Two uprights carry a truck's screen and, above it, an arch with the navigation head. Heights are from the floor. Each is held at its outer side by a lug from 835 to 945 mm, bolted to the rear wall, and ends at 1,403, where the arch continues, bolted to a cross bar that is welded between the uprights. A cover opening leaves it 47 mm across the truck and 62 mm out from the wall. The screen between the uprights is 58 mm deep and should not stand out behind. Its cable leaves on the inner side at 1,170 with a plug that needs 20 mm; all cables run hidden inside. A lamp on the outer side is centred at 1,261, with M3 screws 84 mm apart and its lead between them. Someone may pull on the head at 1,750 with 300 N, and the head must stay steady. That makes 400 uprights a year.

Cables have to run inside, so the post is a tube, and stock box section of 40 x 60 x 3 mm fits both limits: 40 in the 47 mm opening, and 60 deep to hide the 58 mm screen. It is S235, sawn to 573 mm from 830 to 1,403, then drilled.

Half the pull, 150 N, acts 820 mm above the upper lug screw, which is 123 N m. With the 60 mm side along the pull the section modulus is 8,760 mm³, so the stress is 14 MPa. As a plain cantilever of that length the post would give only 0.5 mm, so the post itself is stiff enough.

The outer wall has a 12 mm hole for the lamp's lead and two M3 threads, which get six turns in 3 mm of steel. The inner wall has a 25 mm hole for the screen's plug. Both cable holes leave room for a rubber grommet.

CAD program (CadQuery, mm):

```python
"""Post."""

import cadquery as cq

POST_W = 40
POST_D = 60
POST_WALL = 3
POST_R = 4
POST_FOOT = 830
JOINT_Z = 1403
CABLE_HOLE = 25
SCREEN_LEAD_Z = 1170
LAMP_Z = 1261
LAMP_PITCH = 84
LAMP_HOLE = 12
SIDES = (1, -1)


def bar(w, d, r):
    """Upright bar with rounded corners, from the foot to the joint."""
    return (
        cq.Workplane("XY", origin=(0, 0, POST_FOOT))
        .rect(w, d)
        .extrude(JOINT_Z - POST_FOOT)
        .edges("|Z")
        .fillet(r)
    )


def holes(d, spots, depth):
    """Cutters from the middle of the post along x, placed by y and z."""
    return cq.Workplane("YZ").pushPoints(spots).circle(d / 2).extrude(depth)


post = (
    bar(POST_W, POST_D, POST_R)
    .cut(bar(POST_W - 2 * POST_WALL, POST_D - 2 * POST_WALL, POST_R - POST_WALL))
    .cut(holes(3, [(0, LAMP_Z + s * LAMP_PITCH / 2) for s in SIDES], POST_W))
    .cut(holes(LAMP_HOLE, [(0, LAMP_Z)], POST_W))
    .cut(holes(CABLE_HOLE, [(0, SCREEN_LEAD_Z)], -POST_W))
)

result = post
```
